Power and bus wires pass through the middle of a robot joint whose motor shaft spins round them at up to 2,020 rpm, in a bore of 22. They need a guard that turns with the joint's slow output and also carries the output's encoder ring. Measured from the output flange's outer face: the flange has an 18 mm bore, 4 deep; a ball bearing in the motor shaft, 17 x 23 x 4, lies from 110 to 114; and the encoder ring, bore 16 and 8.5 long, must seat at 119.9. Two supply wires, a 2.2 mm data cable and their crimped contacts are threaded through. 400 a year.

The guard is a thin tube, held at one end and steadied by the bearing near the other. I turn it from 6061-T6 with a 14 mm bore, for wires and contacts.

At the output end it is 18.03 across for 4 mm, a press fit in the flange. A head of 20.4 stops it at the right depth, which matters because it sets the encoder's position. From there it runs at 16.98: it slides through the 17 mm bearing, and keeps 2.5 from the spinning shaft.

At 119.9 it steps down to 15.98. The encoder ring sits against that shoulder, and the last 9 mm carry its hub. The wall is 1.5 along the tube and 1 at the end. Chamfers at both ends of the bore spare the wires.

CAD program (build123d, mm):

```python
"""Large cable tube. Pressed into the output flange; its far end runs in a bearing in the rotor shaft, and carries the output's encoder ring against a shoulder.

The output flange's outer face lies at z = -3, and z points toward the encoder ring."""

import math
from dataclasses import dataclass
from build123d import *

SHEET = 1.9
BOARD = 1.6
TIGHT = 0.03
LEAD = 0.5
PILOT_PLAY = 0.02
UP = (0, 0, 1)
DOWN = (0, 0, -1)
RIGHT = (1, 0, 0)


def spot(x, y, z, way=UP):
    """A place whose z points along way; on a wall its y points up."""
    return Plane((x, y, z), x_dir=RIGHT if way in (UP, DOWN) else Vector(UP).cross(Vector(way)), z_dir=way).location


def circle_of(count, radius, z, way=UP, start=0):
    return [Rot(0, 0, start + 360 * k / count) * spot(radius, 0, z, way) for k in range(count)]


UPPER_ARM_OFFSET = 176
CAP_SLANT = 17
BULKHEAD = 10
BEARING_WIDTH = 7
SHIELD = 3
SHIELD_PILOT = 2
SHIELD_HUB = 7
BOARD_POST = 18
WEB = 3
WASHER, LINING, WAVE, TUBE_BEARING, GEAR_SCREWS, OUTPUT_SCREWS = 0.91, 0.5, 1.5, 4, 12, 16
ENCODER_GAP, ENCODER_DISC, TRACK_PITCH = 1.3, 1.5, 3.6  # iC-MU: a package 0.9 high and 0.4 of air; master and nonius track


@dataclass(frozen=True)
class Coupling:
    """A spigot in a socket, held by radial screws under a rubber band."""
    r: float
    spigot: float
    band: float
    screw: int
    count: int

    @property
    def plug(self):
        return self.spigot - 0.05

    @property
    def depth(self):
        return self.band + 1

    @property
    def screws(self):
        return circle_of(self.count, self.r - 1.3, -self.band / 2, RIGHT, 180 / self.count)


@dataclass(frozen=True)
class Joint:
    """One size of joint module."""
    name: str
    coupling: Coupling
    axis: float  # height of the branch
    branch: float
    top: float
    gear_d: float
    gear_circle: float
    output_d: float
    output_circle: float
    spline_d: float
    gear_from: float
    gear_to: float
    stator_d: float
    rotor_d: float
    motor_length: float
    shaft_d: float
    circlip: tuple  # the groove's diameter (DIN 471), the ring's thickness
    seal: tuple  # shaft, bore, width
    tube_d: float
    tube_bearing_d: float
    pole: float  # of the encoders' master track, which has 64
    cap_post: float
    pegs: tuple  # of the drive board's angled sockets

    r = property(lambda j: j.coupling.r)
    screw = property(lambda j: j.coupling.screw)
    bearing_d = property(lambda j: j.shaft_d + 12)
    bearing_seat = property(lambda j: j.bearing_d + 0.02)  # H7: both outer rings slide in
    shaft_bore = property(lambda j: j.tube_bearing_d - 1)
    head_r = property(lambda j: 32 * j.pole / math.pi - TRACK_PITCH / 2)
    encoder_d = property(lambda j: round(2 * j.head_r + 2 * TRACK_PITCH + 0.5))
    bearing_z = property(lambda j: j.gear_to + BULKHEAD - BEARING_WIDTH - 1)
    motor_z = property(lambda j: j.gear_to + BULKHEAD + 1)
    shield_z = property(lambda j: j.motor_z + j.motor_length + 3)
    rear_z = property(lambda j: j.shield_z - SHIELD_PILOT)
    clutch_z = property(lambda j: j.shield_z + SHIELD_HUB + 0.4)
    star_z = property(lambda j: j.clutch_z + WASHER + LINING)
    spring_z = property(lambda j: j.star_z + SHEET + LINING + WASHER)
    circlip_z = property(lambda j: j.spring_z + WAVE + WASHER)
    board_z = property(lambda j: j.shield_z + SHIELD + BOARD_POST)
    board_r = property(lambda j: j.r - 5.5)
    shaft_top = property(lambda j: j.board_z - ENCODER_GAP - ENCODER_DISC)
    tube_bearing_z = property(lambda j: j.shaft_top - TUBE_BEARING - 0.2)
    ring_z = property(lambda j: j.board_z + BOARD + ENCODER_GAP)
    ring_screw = property(lambda j: Rot(0, 0, 145) * spot(j.tube_d / 2 + 3.5, 0, j.ring_z + 6, RIGHT))
    tube_top = property(lambda j: j.ring_z + 9)
    boss_z = property(lambda j: j.board_z + BOARD + j.cap_post)
    rim = property(lambda j: Pos(0, 0, j.axis + 0.72 * j.r) * Rot(0, -CAP_SLANT, 0))
    mouth = property(lambda j: Pos(j.branch, 0, j.axis) * Rot(0, 90, 0))
    brake = property(lambda j: Rot(0, 0, 120) * Pos(j.shaft_d / 2 + 19, 0, j.shield_z + SHIELD))
    lead = property(lambda j: Rot(0, 0, 205) * Pos(j.rotor_d / 2 + 6.5, 0, j.motor_z + j.motor_length))
    gear_screws = property(lambda j: circle_of(GEAR_SCREWS, j.gear_circle / 2, j.gear_from, DOWN, 180 / GEAR_SCREWS))
    output_screws = property(lambda j: circle_of(OUTPUT_SCREWS, j.output_circle / 2, -WEB, DOWN))

    def posts(self, z):
        return circle_of(3, self.r - 10, z, UP, 60)


LARGE = Joint("Large", Coupling(74, 68, 13, 5, 8), axis=82, branch=UPPER_ARM_OFFSET - 83, top=174, gear_d=142, gear_circle=132, output_d=110, output_circle=100,
              spline_d=84, gear_from=12, gear_to=36, stator_d=115, rotor_d=72, motor_length=43, shaft_d=30,
              circlip=(27.6, 1.2), seal=(26, 34, 4), tube_d=17, tube_bearing_d=23, pole=1.5, cap_post=45, pegs=((37, 0),))


def outline(*corners):
    """A sketch through corners (x, y), or (x, y, radius) where they are rounded."""
    with BuildSketch() as sketch:
        Polygon(*[c[:2] for c in corners], align=None)
        for x, y, *radius in corners:
            if radius and radius[0]:
                fillet(sketch.vertices().sort_by_distance((x, y, 0))[0], radius[0])
    return sketch.sketch


HERE = [Location()]


def revolved(sketch, places=HERE, mode=Mode.ADD):
    with BuildPart() as body:
        revolve(Plane.XZ * sketch, Axis.Z)
    with Locations(*places):
        add(body.part, mode=mode)


def turned(*profile, places=HERE, mode=Mode.ADD):
    """A body of revolution through (r, z), or (r, z, chamfer)."""
    points = []
    for before, (r, z, *size), after in zip([profile[-1], *profile], profile, [*profile[1:], profile[0]]):
        corner = Vector(r, z)
        points += [corner + (Vector(p[:2]) - corner).normalized() * size[0] for p in (before, after)] if size else [corner]
    revolved(outline(*[(p.X, p.Y) for p in points]), places, mode)


j = LARGE

r, seat, bore = (j.tube_d - PILOT_PLAY) / 2, (j.tube_d + 1 + TIGHT) / 2, j.tube_d / 2 - 1.5
end, web = (j.tube_d - 1 - PILOT_PLAY) / 2, WEB + 2 - j.seal[2]
with BuildPart() as tube:
    turned((bore, -WEB - 1.5, LEAD), (r + 1.7, -WEB - 1.5), (r + 1.7, -WEB), (seat, -WEB), (seat, web, 0.3), (r, web), (r, j.ring_z), (end, j.ring_z), (end, j.tube_top, 0.3), (bore, j.tube_top, 0.3))

result = tube.part
```
